Design the piece that stays on a robot's tool face and lets a gripper come off quickly. Take the tool face as z = 0, with the gripper on the + side.

The face follows ISO 9409-1-50-4-M6: a 63 mm pilot that stands 5.5 mm above the flange behind it, four M6 threads on a 50 mm circle, and a 6 mm dowel at radius 25 mm, midway between two threads, which sticks out 3.6 mm.

The gripper has a 70 mm socket that reaches from z = −5 to +5 mm. A 31 mm boss on its axis passes through you into the tool face's recess. Three radial M3 screws hold it, 120° apart, at z = 2.5 mm, the first square to the dowel's direction. A 150 N knock at the fingertips, 171 mm out, gives 26 N m. Hosed nightly. 300 a year.

Two round fits and very little height make this a turned ring in aluminium 6061-T6, black anodised. The disc is 5 mm thick. A skirt drops another 5 mm over the tool face's pilot, so the same 10 mm of height centres the adapter inside and carries the gripper's socket outside.

The bore is 32 mm, which clears the gripper's boss by 0.5 mm all round. Four countersunk M6 screws lie 0.2 mm below the surface, so the gripper seats on the ring's face.

Pilot and dowel must not both centre the part. The dowel therefore enters a radial slot, 8 mm long and 6.02 mm wide, which fixes only the angle. The slot is 4 mm deep and blind, so the dowel cannot work its way out. The three M3 threads run 7 mm inward at mid-thickness and clear the M6 heads.

The model, in OpenSCAD:

```openscad
// Gripper adapter. The tool face lies at z = 97 here, not at 0; the gripper is on the + side, and the dowel on +x.

$fn = 96;
eps = 0.01;

TOOL_FACE = 97;  // the brief's z = 0
LEAD_IN = 0.5;
BREAK = 0.3;
SLIP = 0.04;  // comes off a pilot that is pushed in by hand
SEAT_PLAY = 0.02;
PITCH = 0.5;  // coarse thread, M3
CLEAR = 6.6;  // M6
ISO_PILOT = 63;
ISO_PCD = 50;
ISO_M = 6;
ISO_DOWEL = 6;
COUPLING_TOP = 92;
ADAPTER_D = 70;
ADAPTER_END = 102;
ADAPTER_SCREW_Z = 99.5;
ADAPTER_ANGLE = 90;
ADAPTER_SCREW_M = 3;
ADAPTER_THREAD_DEPTH = 7;
DOWEL_SLOT = [ISO_DOWEL + 2, ISO_DOWEL + SEAT_PLAY];
DOWEL_SLOT_DEPTH = 4;
ADAPTER_BORE = 32;

// A blind thread along -z, with the drilled hole under it
module tapped(d, depth) {
    cylinder(d = d, h = depth);
    cylinder(d = d - PITCH, h = depth + 1.6 * PITCH);
}

// Three blind threads in the spigot, for the screws through the gripper's barrel
module rim_threads() {
    for (k = [0:2])
        rotate([0, 0, ADAPTER_ANGLE + 120 * k])
            translate([ADAPTER_D / 2, 0, ADAPTER_SCREW_Z])
                rotate([0, -90, 0])
                    tapped(ADAPTER_SCREW_M, ADAPTER_THREAD_DEPTH);
}

// Stays on the ISO 9409-1 flange; three screws free the closed gripper from it
module adapter_profile() {
    bore = ADAPTER_BORE / 2;
    pilot = ISO_PILOT / 2;
    rim = (ADAPTER_D - SLIP) / 2;
    polygon([
        [bore, TOOL_FACE + BREAK], [bore + BREAK, TOOL_FACE],
        [pilot, TOOL_FACE],
        [pilot, COUPLING_TOP + LEAD_IN], [pilot + LEAD_IN, COUPLING_TOP],
        [rim - BREAK, COUPLING_TOP], [rim, COUPLING_TOP + BREAK],
        [rim, ADAPTER_END - LEAD_IN], [rim - LEAD_IN, ADAPTER_END],
        [bore + BREAK, ADAPTER_END], [bore, ADAPTER_END - BREAK]
    ]);
}

module adapter_holes() {
    sink = 1.12 * ISO_M + 0.2;  // ISO 10642
    // Even places on the bolt circle; they straddle the x axis
    for (k = [0:3])
        rotate([0, 0, 45 + 90 * k])
            translate([ISO_PCD / 2, 0, 0]) {
                translate([0, 0, TOOL_FACE - 0.2])
                    cylinder(d = CLEAR, h = ADAPTER_END - TOOL_FACE + 0.2 + eps);
                translate([0, 0, ADAPTER_END - sink])
                    cylinder(r1 = 0, r2 = sink + eps, h = sink + eps);
            }
}

// The pilot alone centres the adapter. The dowel only clocks it, so their distance may stray.
module dowel_slot() {
    translate([ISO_PCD / 2, 0])
        hull()
            for (side = [-1, 1])
                translate([side * (DOWEL_SLOT[0] - DOWEL_SLOT[1]) / 2, 0])
                    circle(d = DOWEL_SLOT[1]);
}

module adapter() {
    difference() {
        rotate_extrude($fn = 240) adapter_profile();
        translate([0, 0, TOOL_FACE - eps])
            linear_extrude(DOWEL_SLOT_DEPTH + eps) dowel_slot();
        adapter_holes();
        rim_threads();
    }
}

adapter();
```
